- A plain white round cap that fills a hole in a robot's forehead, flush with the face.
- Face shell: 1.8 mm thick, a body of revolution about the head's vertical axis. Outside radius and height: 30, 40.5; 38.5, 24; 41.5, 7; 40.8, −6; 37.8, −21 mm.
- Hole: 24.6 mm across, cut straight from front to back, centred at height 9.
- It goes in from inside the head, before the shell is closed.
- No load but a curious finger, which must not push it in or leave a step that catches the eye.
- Five a year, used indoors.

Since the cap is seen from arm's length, its front follows the same curve as the face. A flat disc would stand off a surface that bends in both directions. Resin printing gives this small visible curve, with the supports on the hidden side.

The visible part is 24 mm across, which leaves an even 0.3 mm gap in the hole. Behind the face it widens to a flange 28 mm across and about 1.15 mm thick. The flange gives a ring to bond and sets the depth. It lies 1.85 mm under the outer surface, which is the shell's 1.8 mm plus 0.05 for glue, so the front comes out flush.

That holds only with the disc the right way up. From its middle to its edge, the face falls back 2.0 mm at the top, 0.2 mm at the bottom and 1.8 mm at each side. Turned a quarter round, the disc leaves a step of at least 0.6 mm, and its round outline doesn't show which way is up. So the flange has a notch in its upper edge, 2 mm wide and 1 mm deep, which is set toward the crown when the disc is bonded. The notch ends 13 mm from the disc's middle and the hole 12.3 mm, so the face hides it.

A finger's push is carried by the bond round the flange. That is the weak point, and I accept it for a part that carries nothing.

The model, in build123d:

```python
"""Forehead disc."""

import math
from build123d import *

HEAD_WALL = 1.8
EGG = [(0, 56), (17, 52), (30, 40.5), (38.5, 24), (41.5, 7), (40.8, -6), (37.8, -21), (33, -37), (26, -53)]  # radius, height
DISC_Z, DISC_D = 9, 24
INSET_FLANGE, INSET_FLANGE_T, GLUE_LINE = 2, 1.2, 0.05
UP_NOTCH = (2, 1)  # wide, deep


def inset(rows, depth):
    """A profile (radius, height), listed from the top down, moved inward square to itself."""
    moved = []
    for k, (r, z) in enumerate(rows):
        (r0, z0), (r1, z1) = rows[max(k - 1, 0)], rows[min(k + 1, len(rows) - 1)]
        slope = math.atan2(z0 - z1, r1 - r0) if r else 0
        moved.append((r - depth * math.sin(slope), z - depth * math.cos(slope)))
    return moved


def curve(rows):
    """A smooth line through a profile; it leaves the axis level."""
    if rows[0][0]:
        return Spline(*rows)
    return Spline(*rows, tangents=[(1, 0), Vector(rows[-1]) - Vector(rows[-2])])


def wall_section(rows, outer, inner, plane=Plane.XZ):
    """The section of a shell, between two depths under its profile."""
    with BuildSketch(plane) as section:
        with BuildLine():
            a, b = curve(inset(rows, outer)), curve(inset(rows, inner))
            Line(a @ 0, b @ 0)
            Line(a @ 1, b @ 1)
        make_face()
    return section.sketch


def disc_prism(grow):
    with BuildPart() as prism:
        with BuildSketch(Plane.XZ.offset(20)):
            with Locations((0, DISC_Z)):
                Circle(DISC_D / 2 + grow)
        extrude(amount=30)
    return prism.part


def front_shell(outer, inner):
    with BuildPart() as shell:
        revolve(wall_section(EGG, outer, inner), axis=-Axis.Z, revolution_arc=180)
    return shell.part


prism = disc_prism

with BuildPart() as p:
    add(front_shell(0, HEAD_WALL + INSET_FLANGE_T))
    add(prism(INSET_FLANGE), mode=Mode.INTERSECT)
    add(front_shell(-1, HEAD_WALL + GLUE_LINE) - prism(0), mode=Mode.SUBTRACT)
    # a notch in the flange's upper edge is set toward the crown
    with Locations((0, 0, DISC_Z + DISC_D / 2 + INSET_FLANGE)):
        Box(UP_NOTCH[0], 100, 2 * UP_NOTCH[1], mode=Mode.SUBTRACT)

result = p.part
```
